A 40 mm loudspeaker plays out of the far end of an ABS cup; this part closes the near end airtight, holds the speaker and carries the whole 54 g box in a child's clock. Taking the cup's mouth as zero, the bore there is 41 mm inside a flange of 46 mm, and two wires leave through a notch 3.6 mm wide and 2 mm deep at one side, which a bead of hot-melt closes round them once the lid is on. The speaker's rim, 40 mm outside and 3 mm wide, must be held with its near face 28.3 mm deep, against a springy gasket. Outside, four posts 5 mm across, with pilot holes for 2.5 mm screws, end 1.4 mm from the mouth at ±27 and ±8 mm from the axis. Needed: 30,000 a year.

Since the cup is ABS, an ABS lid can be welded to it by ultrasound, which seals the joint and leaves no screws in it. A ridge 0.6 mm wide and 0.35 mm high, at 22 mm radius, melts first and makes the seam on the flange.

Three fingers, each 13 mm wide, reach 28.3 mm into the cup and press on the speaker's rim, so closing the lid also clamps the speaker. A short spigot centres the lid in the bore and is cut away at the wires' notch.

The 2 mm plate widens into ears, 62 x 24 mm over all. Sockets 0.6 mm deep take the four posts and carry the box sideways, so two screws at opposite corners are enough. Two crossed ribs, 2.5 mm high, stiffen the plate against drumming. All of it draws in one direction, so a plain two-plate injection mould makes it.

The part in CadQuery (millimetres):

```python
"""Speaker lid. Welded to the cup by ultrasound. Three fingers press the speaker's rim onto its gasket; two wide ears sit on four posts of the chassis"""

import math
import cadquery as cq

WALL = 2
RIB = 1.2
DRAFT = 0.6
BOSS = 5
CLEAR = 2.8
SPEAKER_RIM_H = 1.5
CUP_SEAT = 31.5
CUP_BORE = 40.3
CUP_FLANGE = 46
CUP_NOTCH = (3.6, 2)
WELD_R, WELD_RIDGE = 22, (0.6, 0.35)  # the lid's energy director
GASKET_T, GASKET_SQUEEZE = 2.5, 0.8
RIM_Y = CUP_SEAT - GASKET_T + GASKET_SQUEEZE
EAR_X, EAR_Z, EAR, EAR_SOCKET = 27, 8, 8, 0.6
UP = (True, True, False)
SLOPE = math.tan(math.radians(DRAFT))
EARS = [(sx * EAR_X, sz * EAR_Z) for sx in (-1, 1) for sz in (-1, 1)]
EAR_SCREWS = [(x, z) for x, z in EARS if x * z > 0]


def cup_radius(z):
    """The cup's bore at z from its mouth."""
    return CUP_BORE / 2 + (CUP_SEAT - z) * SLOPE


reach, outer = RIM_Y - SPEAKER_RIM_H, cup_radius(0) - 0.2

fingers = cq.Workplane("XY").polarArray(outer, 30, 360, 3).rect(10, 13).extrude(reach, taper=DRAFT)
spigot = cq.Workplane("XY").circle(outer + 1).extrude(2.8)  # the spigot
ring = (
    cq.Workplane("XZ")
    .polyline([(outer - WALL, 0), (outer, 0), (outer - reach * SLOPE, reach), (outer - WALL + reach * SLOPE, reach)])
    .close()
    .revolve(360, (0, 0), (0, 1))
)
ridge = (
    cq.Workplane("XZ")
    .polyline([(WELD_R - WELD_RIDGE[0] / 2, 0), (WELD_R + WELD_RIDGE[0] / 2, 0), (WELD_R, WELD_RIDGE[1])])
    .close()
    .revolve(360, (0, 0), (0, 1))
)
notch = cq.Workplane("XY", origin=(-outer, 0, 0)).box(10, CUP_NOTCH[0] + 0.4, 5, centered=UP)
# ribs against drumming
ribs = cq.Workplane("XY").polarArray(0, 45, 90, 2).box(2 * outer - WALL, RIB, 2.5, centered=UP)

flange = (
    cq.Workplane("XY")
    .rect(2 * EAR_X + EAR, 2 * EAR_Z + EAR)
    .extrude(-WALL)
    .edges("|Z")
    .fillet(EAR / 2)
    .union(cq.Workplane("XY").circle(CUP_FLANGE / 2).extrude(-WALL))
    .cut(cq.Workplane("XY").pushPoints(EAR_SCREWS).circle(CLEAR / 2).extrude(-WALL))
)
socket = cq.Solid.makeCone(BOSS / 2 + 0.5, BOSS / 2 + 0.2, EAR_SOCKET)
sockets = (
    cq.Workplane("XY", origin=(0, 0, -WALL))
    .pushPoints(EARS)
    .eachpoint(lambda loc: socket.moved(loc), True)
    .combine()
)

result = (
    fingers.union(spigot)
    .intersect(ring)
    .union(ridge)
    .cut(notch)
    .union(ribs)
    .union(flange)
    .cut(sockets)
)
```
